The overhead beam of a vehicle lift arrives in two halves and is joined before it goes up. This part joins them.

Both halves are upward-open channels of 4 mm steel, 200 mm wide and 65 mm high outside, with 6 mm inside bend radii. They butt 105 mm to one side of the lift's centre plane. The shorter half may keep the joining part for good; the longer half must come off on site.

Two 8 mm ropes run through the channel, 68 mm to each side of the middle and 53 mm above the beam's underside. In a fault one of them presses the halves together with 36 kN at that height. Nothing may touch the ropes, and the lines are laid in from above. Quantity: 600 a year.

A flat plate under the seam would leave the sides unjoined, and the rope's pull is high in the section. I use a smaller channel that drops into both halves: 192 mm wide, 61 mm high, folded from 4 mm S235. Its flanges are set to suit the beam when folded.

At the seam I count on it alone, though the butting halves help. The 36 kN acts about 36 mm above its centroid, which gives roughly 185 MPa at the top edges. Its place 68 mm to one side adds some 37 MPa: about 220 in all, close to the yield of 235.

It is 490 mm long. 145 mm is welded into the shorter half, and 345 mm reaches into the longer one. Six 13.5 mm holes there take M12 bolts, two in the floor and two in each side; an even share is 6 kN each. The side holes are 36 mm above the beam's underside, so a bolt passes 7 mm below the ropes.

The model, in FreeCAD:

```python
"""Beam splice."""

import FreeCAD as App
import Part
from FreeCAD import Vector

BEAM_W = 200
BEAM_H = 65
BEAM_T = 4
BEAM_R = 6
LAP_X, LAP_BOLTS, LAP_BOLT_Z = (-240, 250), (-175, -35), 36

length = LAP_X[1] - LAP_X[0]
width = BEAM_W - 2 * BEAM_T  # the splice lies inside the beam


def block(w, z, r):
    """A block as long as the splice, from z up to the beam's top, its lower long edges rounded."""
    box = Part.makeBox(length, w, BEAM_H - z, Vector(LAP_X[0], -w / 2, z))
    edges = [
        e for e in box.Edges
        if e.BoundBox.XLength > length / 2 and e.CenterOfMass.z < z + 1
    ]
    return box.makeFillet(r, edges)


splice = block(width, BEAM_T, BEAM_R + BEAM_T).cut(
    block(width - 2 * BEAM_T, 2 * BEAM_T, BEAM_R)
)

flange_holes = [
    Part.makeCylinder(13.5 / 2, BEAM_W, Vector(x, -BEAM_W / 2, LAP_BOLT_Z), Vector(0, 1, 0))
    for x in LAP_BOLTS
]
web_holes = [
    Part.makeCylinder(13.5 / 2, 3 * BEAM_T, Vector(x, 0, 0))
    for x in LAP_BOLTS
]

result = splice.cut(flange_holes + web_holes)
Part.show(result)
```
